Laboratory staff load instruments and flasks into a benchtop autoclave on a removable tray. They fill it outside, slide it in level, and carry it out with both hands.

- It carries 10 kg, spread over its floor, and takes instruments 440 mm long.
- It slides on two level ledges, each 30.5 mm wide and 465 mm long. Along their outer edges stand walls 14.5 mm high, 282 mm apart on the inside.
- From the closed door to the point where the chamber's rounded rear end meets the tray's lower corners there are about 539 mm.
- Every run exposes it to saturated steam at up to 137 °C. Condensate should not collect in it.
- It is washed by hand with mild detergent, and bare hands hold its edges.
- One goes with each machine, 400 a year.

Steam, detergent and bare hands point to 316 stainless steel, polished all over, edges too. The tray is laser cut from 1 mm sheet and folded up on four sides.

It is 280 mm wide, which leaves 1 mm to each guiding wall. At 495 mm long it has 493 mm inside for the 440 mm instruments, and it still fits between door and rear end.

The floor spans about 221 mm between the ledges. With 100 N spread over it, a strip 1 mm wide sees 100 / (221 × 493) × 221² / 8 = 5.6 N mm. The drain holes leave 32 mm of every 40, so in 1 mm sheet that is 5.6 / (1² / 6 × 32 / 40) = 42 MPa. Even twice that, at the edges of the holes, is well below the steel's yield strength, so thicker sheet would only add weight to carry.

The walls are 25 mm high. They stiffen the floor's edges, keep instruments from rolling off, and stand 10.5 mm above the guides, where fingers can hold them. The corners are not welded, which leaves a gap of about 1.4 mm at each. These gaps alone do not drain the tray: under its load the middle of a plain floor sags by 5 × 100 / (221 × 493) × 221⁴ / (384 × 193000 × 1³ / 12) = 1.8 mm, and condensate would collect there, below the corners. So the floor has 8 mm drain holes, 40 mm apart both ways, in five rows of 12 between the ledges. One row runs along the middle, where the floor sags most. The holes are laser cut with the outline and polished like the other edges.

CAD program (OpenSCAD, mm):

```openscad
// Tray.

$fn = 96;

TRAY_W = 280;
TRAY_L = 495;
TRAY_H = 25;
HOLE_D = 8;
HOLE_PITCH = 40;

// Points of a quarter bend about [0, y], between the angles a0 and a1.
function arc(r, y, a0, a1) =
    let (n = ceil($fn / 4))
    [for (i = [0:n]) let (a = a0 + (a1 - a0) * i / n) [r * cos(a), y + r * sin(a)]];

// Wall folded up towards +x, centred along y, with its bend starting at x = 0.
module wall(length, high, t) {
    rotate([90, 0, 0])
        linear_extrude(height = length, center = true)
            polygon(concat(
                [[-t, 0]],
                arc(2 * t, 2 * t, -90, 0),
                [[2 * t, high], [t, high]],
                arc(t, 2 * t, 0, -90),
                [[-t, t]]
            ));
}

// Sheet on z = 0 with walls of this height folded up, inside radius t.
module pan(length, width, t, high) {
    flat_x = length - 4 * t;
    flat_y = width - 4 * t;

    translate([2 * t, 2 * t, 0])
        cube([flat_x, flat_y, t]);

    translate([length / 2, width / 2, 0])
        for (a = [0, 180]) {
            rotate([0, 0, a])
                translate([flat_x / 2, 0, 0])
                    wall(flat_y, high, t);
            rotate([0, 0, a + 90])
                translate([flat_y / 2, 0, 0])
                    wall(flat_x, high, t);
        }
}

// Drain holes, five rows of 12 along the tray, clear of the ledges it slides on.
module drain_holes() {
    translate([TRAY_W / 2, TRAY_L / 2, -1])
        linear_extrude(height = 3)
            for (i = [-2:2], j = [-5.5:5.5])
                translate([i * HOLE_PITCH, j * HOLE_PITCH])
                    circle(d = HOLE_D);
}

difference() {
    pan(TRAY_W, TRAY_L, 1, TRAY_H);
    drain_holes();
}
```
